- Job: cover the gear of a walking toy, hold its motor down and close the axle's two inner bearings.
- Frame: u across from the middle, v up, w outward from the far face of a 1.5 mm plate.
- Axle: 2 mm hexagon along u at v 11, w 21.7. Its gear is 21 mm across and 2 thick, with a 5 mm hub 8.6 long.
- Two plate walls, 1.5 thick at u ±5.3, end at the axle's middle with half of a 2.5 mm bearing. They span v 0.2 to 21.2. From each a cross wall runs out to u ±22.8, at v 19.7 to 21.2 and up to w 18.5.
- Motor: 20.1 wide, 15.1 over its flats, one flat on the plate, v 21.2 to 46.2. Walls beside it reach u ±11.6 and w 9.
- Four pegs, 4.8 mm, tops at w 7.7, at (±15.3, 35) and (±11.2, 2.4), piloted for 2.2 × 6.5 screws with 4.2 mm heads.
- The floor passes 13.5 mm from the axle, below it or behind it.
- Load: 0.6 N outward on the axle at stall. The gear needs oil.
- 150,000 a year.

One moulding does all three jobs: a hood over the gear, a strap over the motor and four ears on the pegs. ABS is stiff enough for 0.6 N. Hood, strap and ears all open toward the plate, so one core forms them without a slide.

The floor sets the hood. The teeth reach 10.5 mm; 0.5 of clearance and a 1.3 mm wall bring the outside to between 12.3 and 12.6 below the axle and 12.5 behind it. About 1 mm is left.

The hood's sides stand over the plate's two walls and carry the other half of each bearing. These notches lie 0.05 mm deeper than the axle asks, so that they never pinch it. The strap bears on the motor's flat.

The ears seat on the pegs and stay 0.1 mm off the plate. Under each head 1.5 mm of plastic remains, which leaves 5 mm of screw in the peg. The heads are sunk flush, and a 1.5 mm hole over the gear takes oil.

CAD program (FreeCAD, mm):

```python
"""Gear cover."""

import math
import FreeCAD as App
import Part
from FreeCAD import Vector

DRAFT = 1  # bosses and pegs
WALL_DRAFT = 0.6  # tall thin walls
WALL = 1.3
PLAY = 0.2  # between mouldings that slip together
SCREW_HEAD_H = 1.8
SCREW_HOLE_D = 2.4
HEAD_ROOM_D = 4.6
BOSS_D = 4.8
PLATE = 1.5
BOX_HALF, BOX_TOP, BOX_DEPTH = 23.5, 21.2, 18.5
WELL_WALL = (0.2, 5, 0)
MOTOR_D = 20.1
MOTOR_FLATS = 15.1
MOTOR_W = PLATE + MOTOR_FLATS / 2
MODULE = 0.5
TEETH = 40
WORM_D = 6
MESH_ROOM = 0.15  # on the centre distance: the nylon swells, and lying down the robot's weight puts the axle on the floor of its notches
MESH_FLOAT = 0.05  # the cover's notches lie this much deeper, so that they never pinch the axle
AXLE_V = 11
AXLE_W = MOTOR_W + (WORM_D - 2 * MODULE + TEETH * MODULE) / 2 + MESH_ROOM
AXLE_NOTCH_D = 2.5
CAM_SPAN = 70
COVER_SCREWS = [(15.3, 35), (11.2, 2.4)]
EAR_D, EAR_TOP_W = 7.2, 11
EAR_SEAT_W = EAR_TOP_W - SCREW_HEAD_H
COVER_PEG_W = EAR_SEAT_W - PLATE
HOOD_HALF, HOOD_CLEAR, HOOD_EAVE_W, STRAP_TOP_V = 6.3, 0.5, 26.5, 38
OIL_HOLE_D = 1.5


def tan(degrees):
    return math.tan(math.radians(degrees))


def pair(*spots):
    """Each spot on both sides of the middle."""
    return [(side * u, v) for u, v in spots for side in (-1, 1)]


def post(spots, d, root, tip):
    """Round bosses or cored holes along z, of diameter d at the root and narrower at the tip."""
    length = abs(tip - root)
    direction = Vector(0, 0, 1 if tip > root else -1)
    return [Part.makeCone(d / 2, d / 2 - length * tan(DRAFT), length, Vector(u, v, root), direction)
            for u, v in spots]


def bore(spots, d, start, end):
    """Holes formed by plain core pins."""
    return [Part.makeCylinder(d / 2, end - start, Vector(u, v, start)) for u, v in spots]


def slab(u0, u1, v0, v1, root, tip):
    """A rectangular wall or pocket along z, with draft."""
    a, b, length = (u1 - u0) / 2, (v1 - v0) / 2, tip - root
    inward = length * tan(WALL_DRAFT)
    solid = Part.makeWedge(-a, 0, -b, inward - b, inward - a, a, length, b, b - inward, a - inward)
    solid.rotate(Vector(0, 0, 0), Vector(1, 0, 0), 90)
    solid.translate(Vector((u0 + u1) / 2, (v0 + v1) / 2, root))
    return solid


def ear_bar(u, v, d, root, tip):
    """A bar with round ends at u on both sides of the middle, with draft."""
    length = tip - root
    r = d / 2
    r_tip = r - length * tan(WALL_DRAFT)
    section = Part.makePolygon([Vector(-u, v - r, root), Vector(-u, v + r, root),
                                Vector(-u, v + r_tip, tip), Vector(-u, v - r_tip, tip),
                                Vector(-u, v - r, root)])
    middle = Part.Face(section).extrude(Vector(2 * u, 0, 0))
    ends = []
    for side in (-1, 1):
        centre = Vector(side * u, v, root)
        end = Part.makeCone(r, r_tip, length, centre, Vector(0, 0, 1), 180)
        end.rotate(centre, Vector(0, 0, 1), -90 * side)
        ends.append(end)
    return middle.multiFuse(ends).removeSplitter()


def fin(u, thick, profile):
    """A drafted wall at u whose side view is the profile (v, w); its root is at the first point's w."""
    root = profile[0][1]
    tip = max(w for _, w in profile)
    points = [Vector(u - thick, v, w) for v, w in profile]
    wall = Part.Face(Part.makePolygon(points + points[:1])).extrude(Vector(2 * thick, 0, 0))
    return wall.common(slab(u - thick / 2, u + thick / 2, min(profile)[0] - 2, max(profile)[0] + 2, root, tip))


def axle_notch(w):
    """The plain bearing that plate and cover share."""
    return Part.makeCylinder(AXLE_NOTCH_D / 2, CAM_SPAN, Vector(CAM_SPAN / 2, AXLE_V, w), Vector(-1, 0, 0))


def well_profile(low, crest, past, gap=0.0):
    """Side view of a gearbox wall, which peaks at the axle."""
    peak = AXLE_W + past + gap / 2
    return [(low - gap, PLATE), (low + 0.2 - gap, 14 + gap), (AXLE_V - crest - gap / 2, peak),
            (AXLE_V + crest + gap / 2, peak), (BOX_TOP - 0.2 + gap, BOX_DEPTH + gap), (BOX_TOP + gap, PLATE)]


def hood(inset):
    """The hood over the gear: its outside, or with inset the room in it."""
    reach = (TEETH / 2 + 1) * MODULE + HOOD_CLEAR + WALL - inset
    x = -2 * HOOD_HALF
    eaves = [Vector(x, AXLE_V + side * reach, HOOD_EAVE_W - inset / 4) for side in (-1, 1)]
    walls = Part.makePolygon([eaves[0], Vector(x, AXLE_V - reach - 0.3, PLATE),
                              Vector(x, AXLE_V + reach + 0.3, PLATE), eaves[1]])
    roof = Part.Arc(eaves[1], Vector(x, AXLE_V, AXLE_W + reach + 0.2), eaves[0]).toShape()
    solid = Part.Face(Part.Wire(walls.Edges + [roof])).extrude(Vector(4 * HOOD_HALF, 0, 0))
    return solid.common(slab(inset - HOOD_HALF, HOOD_HALF - inset, AXLE_V - 2 * reach, AXLE_V + 2 * reach,
                             PLATE, AXLE_W + 2 * reach))


def motor_saddle(inset, v0, v1):
    """The strap over the motor: its outside, or with inset the room in it."""
    radius = MOTOR_D / 2 + PLAY + WALL - inset
    flat = math.asin((MOTOR_FLATS / 2 + WALL - inset) / radius)  # angle at which the flat begins
    y = v0 - 1

    def rim(angle):
        return Vector(radius * math.cos(angle), y, MOTOR_W + radius * math.sin(angle))

    edges = [
        Part.Arc(rim(0), rim(flat / 2), rim(flat)).toShape(),
        Part.LineSegment(rim(flat), rim(math.pi - flat)).toShape(),
        Part.Arc(rim(math.pi - flat), rim(math.pi - flat / 2), rim(math.pi)).toShape(),
    ]
    edges += Part.makePolygon([rim(math.pi), Vector(-radius, y, PLATE), Vector(radius, y, PLATE), rim(0)]).Edges
    solid = Part.Face(Part.Wire(edges)).extrude(Vector(0, v1 - v0 + 2, 0))
    return solid.common(slab(-MOTOR_D, MOTOR_D, v0, v1, PLATE, MOTOR_D))


def cover_outside():
    """The gear cover as a solid that stands on the plate."""
    (upper_u, upper_v), (lower_u, lower_v) = COVER_SCREWS
    solid = hood(0).multiFuse([
        motor_saddle(0, BOX_TOP + PLAY, STRAP_TOP_V),
        ear_bar(upper_u, upper_v, EAR_D, PLATE, EAR_TOP_W),
        ear_bar(lower_u, lower_v, EAR_D + 0.4, PLATE, EAR_TOP_W),
    ]).removeSplitter()
    return solid.cut(post(pair(*COVER_SCREWS), HEAD_ROOM_D, EAR_TOP_W, EAR_SEAT_W))


pocket = MOTOR_D / 2 + 2 * PLAY + WALL
cover = cover_outside()
cover = cover.cut(hood(WALL))
cover = cover.cut(motor_saddle(WALL, BOX_TOP - 1, STRAP_TOP_V + 2))
cover = cover.cut(slab(-pocket, pocket, BOX_TOP - 1, STRAP_TOP_V + 2, PLATE, MOTOR_W))  # clears the motor pocket's walls
cover = cover.cut(fin(0, 2 * HOOD_HALF + PLAY, well_profile(*WELL_WALL, PLAY)))  # clears the walls of the gear well
cover = cover.cut(axle_notch(AXLE_W + MESH_FLOAT))
cover = cover.cut(post(pair(*COVER_SCREWS), BOSS_D + PLAY, PLATE, COVER_PEG_W))
cover = cover.cut(bore(pair(*COVER_SCREWS), SCREW_HOLE_D, COVER_PEG_W, EAR_SEAT_W))
cover = cover.cut(bore([(0, AXLE_V)], OIL_HOLE_D, AXLE_W, 2 * AXLE_W))
cover = cover.cut(Part.makeBox(2 * BOX_HALF, STRAP_TOP_V + 10, 0.1, Vector(-BOX_HALF, -5, PLATE)))  # the ears seat on the pegs

result = cover.removeSplitter()
Part.show(result)
```
